In the wheel hub of a small robot, two 6004 ball bearings (20 × 42 × 12) sit in one housing, and the shaft is pressed in last. Something between the bearings must take the pressing force, so that it doesn't go through the balls.

- The facing sides of the bearings are 22 apart.
- Each inner ring has a shoulder about 27 in diameter. The outer rings and seals must not be touched.
- The housing's bore between the bearings is 36.
- The shaft's seats measure 20.006 and pass through this part on their way in. Once fitted, the shaft is 19.6 in diameter inside it.
- Before the shaft comes, nothing else holds the part, yet it must lie near the middle.
- Allow 5 kN while pressing. In service it turns with the shaft, in grease.
- 200 a year.

This is a plain turned sleeve, and free-cutting steel is strong enough. The end faces are 25 mm across, so they bear on the inner rings only. With 0.3 mm chamfers here, and up to 1 mm of rounding on the rings' own corners, at least 87 mm² of contact is left, and 5 kN gives 57 MPa at most.

The length is 22 mm, the distance between the bearings, so one inner ring backs the other while the shaft goes in. The bearings have only a few hundredths of axial play, and ordinary turning to ±0.2 mm could put the force on the balls after all. So this length and the housing's 22 mm between the bearings both need ±0.01 mm. The far bearing's inner ring must also stand on a tube in the press, or the 5 kN goes on through its balls into the housing. The bore of 20.3 mm lets the ground seats of the shaft pass with about 0.15 mm to each side.

A loose sleeve would drop to the bottom of the housing and block the shaft. I leave a collar 35 mm in diameter and 6 mm long near the middle of the length. In the 36 mm bore it can sag only 0.5 mm, which the shaft's chamfered end can pick up. Once the shaft is in, the sleeve can lie at most 0.35 mm off centre on the 19.6 mm diameter there, so the collar turns free of the housing by at least 0.15 mm.

The part in FreeCAD (millimetres):

```python
"""Bearing spacer. Its collar keeps it near the middle of the housing until the shaft comes."""

import FreeCAD as App
import Part
from FreeCAD import Vector

BEARING_SPACER = 22
outside = [0, (25, 8), (35, 14), (25, BEARING_SPACER)]
inside = [0, (20.3, BEARING_SPACER)]
edge = 0.3

def corners(profile):
    z, points = profile[0], []
    for diameter, end in profile[1:]:
        points, z = points + [(diameter / 2, z), (diameter / 2, end)], end
    return points

outer = corners(outside)
points = outer + (corners(inside)[::-1] if inside else [(0, outer[-1][1]), (0, outer[0][1])])
points = [Vector(x, 0, z) for x, z in dict.fromkeys(points)]

profile = []
for k, p in enumerate(points):
    a = p - points[k - 1]
    b = points[(k + 1) % len(points)] - p
    if edge and p.x > 0 and a.cross(b).y < 0 and min(a.Length, b.Length) >= 3 * edge:
        profile += [p - a * (edge / a.Length), p + b * (edge / b.Length)]
    else:
        profile.append(p)

face = Part.Face(Part.makePolygon(profile + [profile[0]]))
piece = face.revolve(Vector(0, 0, 0), Vector(0, 0, 1), 360)

result = piece
Part.show(result)
```
